- Fills the space between a ball launcher's barrel and the carrier of its throwing wheels, and keeps the two concentric.
- Datum: barrel axis x, from the tilt axis.
- Barrel: 50 mm outside, slid in by hand.
- Carrier's cavity: x 47 to 95, open at the front, 71 mm round with one corner squared out 19.7 mm wide toward each wheel (+z and −z): on the −y side toward +z, on the +y side toward −z. Draft is 0.5 degrees. Behind it, a lip 2.5 mm thick has a 56.8 mm hole.
- Two M3 screws at x 90, ±y, pass from the carrier into the barrel.
- A leaf spring, 8 mm wide, is screwed down at x 99.5 on the +y side, 27.8 mm from the axis, M3 into the barrel.
- Load: about 100 N along the barrel at each throw, taken by the screws.
- No rattle at 9,000 rpm.
- 4,000 a year.

The screws take the thrust, so this piece only centres and fills. ABS is enough, and at 4,000 a year it is moulded.

A solid filler would sink and warp, so it is a tube and an outer skin, joined by a 3 mm front wall and open to the rear. The screw holes are drilled, and the bore is machined to 50.1 mm, so that it slides on the barrel with little play.

The outside is 0.2 mm smaller than the cavity all round, which lets it go in easily. Ribs along its length crush on the way in and take up the play that would otherwise rattle. Ribs 0.2 mm high would reach just to the cavity's own size, so nothing would crush, and a cavity moulded slightly large would leave the piece loose. So they stand out 0.3 mm, which is 0.1 mm past the cavity's wall on each side. The tube goes on through the carrier's rear lip, and the body stops against that lip.

Two solid ribs at y ±30 stand where the M3 screws pass, so tightening doesn't squeeze a hollow. At the front a short tongue reaches x 103.5 and gives the leaf spring a flat seat 27.8 mm from the axis.

CAD program (build123d, mm):

```python
"""Sleeve."""

import math
from functools import cache
from build123d import *

WALL = 3  # large shells
THIN = 2.5  # small mouldings
DRAFT = 1
RIB_DRAFT = 0.6
SEAM = 0.3  # gap between covers
CLEAR = {2.9: 3.3, 3: 3.4, 4: 4.5, 4.2: 4.6, 5: 5.5}  # clearance hole for each screw
LEAF_W = 8
BARREL_D = 50
HUB_FROM = 44.5
HUB_TO = 95
HUB_R = 38.5
HUB_SCREW_X = 90
SLEEVE_FROM, SLEEVE_TUBE, SLEEVE_BORE, SLEEVE_PLAY = HUB_FROM + THIN, BARREL_D + 6.8, BARREL_D + 0.1, 0.2  # it stops on the carrier's rear lip, and crush ribs centre it
SLEEVE_CRUSH = 0.1  # the ribs stand so far past the cavity's wall
WHEEL_X = 143
ARM_IN = 20
BARREL_LEAF, BARREL_SEAT, TONGUE_END = 99.5, 27.8, 103.5  # on the +y side
X, Y, Z = Vector(1, 0, 0), Vector(0, 1, 0), Vector(0, 0, 1)
CUT, KEEP = Mode.SUBTRACT, Mode.INTERSECT


def tan(angle):
    return math.tan(math.radians(angle))


def rod(base, d, length, way=Z):
    return Solid.make_cylinder(d / 2, length, Plane(base, z_dir=way))


def peg(base, d, length, way=Z, draft=RIB_DRAFT):
    """A drafted boss or core pin, d across at its base."""
    return Solid.make_cone(d / 2, d / 2 - length * tan(draft), length, Plane(base, z_dir=way))


def rib(base, length, width, height, way=Z, along=X, draft=RIB_DRAFT):
    """A drafted rib, length by width at its base."""
    plane, loss = Plane(base, x_dir=along, z_dir=way), 2 * height * tan(draft)
    if draft < 0:
        return rib(plane.offset(height).origin, length - loss, width - loss, height, -way, along, -draft)
    return Solid.extrude_taper(Face.make_rect(length, width, plane), plane.z_dir * height, draft)


def drafted(plan, height, draft=RIB_DRAFT):
    """A sketch's face drawn up along its normal (down, if height is negative), narrowing as it goes."""
    face = plan.face()
    face = face if height > 0 else -face
    return Solid.extrude_taper(face, face.normal_at() * abs(height), draft, flip_inner=False)


def hub_plan(radius, flat, x):
    """A circle, squared off toward each arm."""
    with BuildSketch(Plane.YZ.offset(x)) as plan:
        Circle(radius)
        for side in (-1, 1):
            Polygon((0, 0), (0, side * radius), (-side * flat, side * (radius + flat * tan(DRAFT))), (-side * flat, 0), align=None)
    return plan.sketch


def hub_room(inset):
    return drafted(hub_plan(HUB_R - WALL - inset, ARM_IN - SEAM - inset, HUB_TO), SLEEVE_FROM - HUB_TO, 0.5)


@cache
def sleeve_moulding():
    length = HUB_TO - SLEEVE_FROM
    with BuildPart() as sleeve:
        add([rib((HUB_TO, 0, 0), 2 * HUB_R, width, length, -X, along) for width, along in ((6, Y), (2, Z))])  # crush ribs
        add(hub_room(-SLEEVE_CRUSH), mode=KEEP)
        add(hub_room(SLEEVE_PLAY))
        add(drafted(hub_plan(HUB_R - WALL - THIN - 0.4, ARM_IN - THIN - 1, SLEEVE_FROM), length - WALL, 0.5), mode=CUT)
        add(peg((HUB_TO, 0, 0), SLEEVE_TUBE, HUB_TO - HUB_FROM, -X, DRAFT))
        add([rib((HUB_TO - 1, y, 0), 5.4, 7, length - 1, -X, Z) for y in (-30, 30)])  # the screws go through these
        add(rib((HUB_TO, BARREL_SEAT - THIN, 0), 2 * THIN + 0.1, LEAF_W + 2, TONGUE_END - HUB_TO, X, Y))  # seat of the ball spring
        add(peg((TONGUE_END, 0, 0), BARREL_D - 0.2, TONGUE_END - HUB_FROM, -X, 0.5), mode=CUT)  # stock for boring
    return sleeve.part


with BuildPart() as sleeve:
    add(sleeve_moulding())
    add(rod((0, 0, 0), SLEEVE_BORE, WHEEL_X, X), mode=CUT)
    add([rod((HUB_SCREW_X, -HUB_R, 0), CLEAR[3], 2 * HUB_R, Y), rod((BARREL_LEAF, 0, 0), CLEAR[3], HUB_R, Y)], mode=CUT)

result = sleeve.part
```
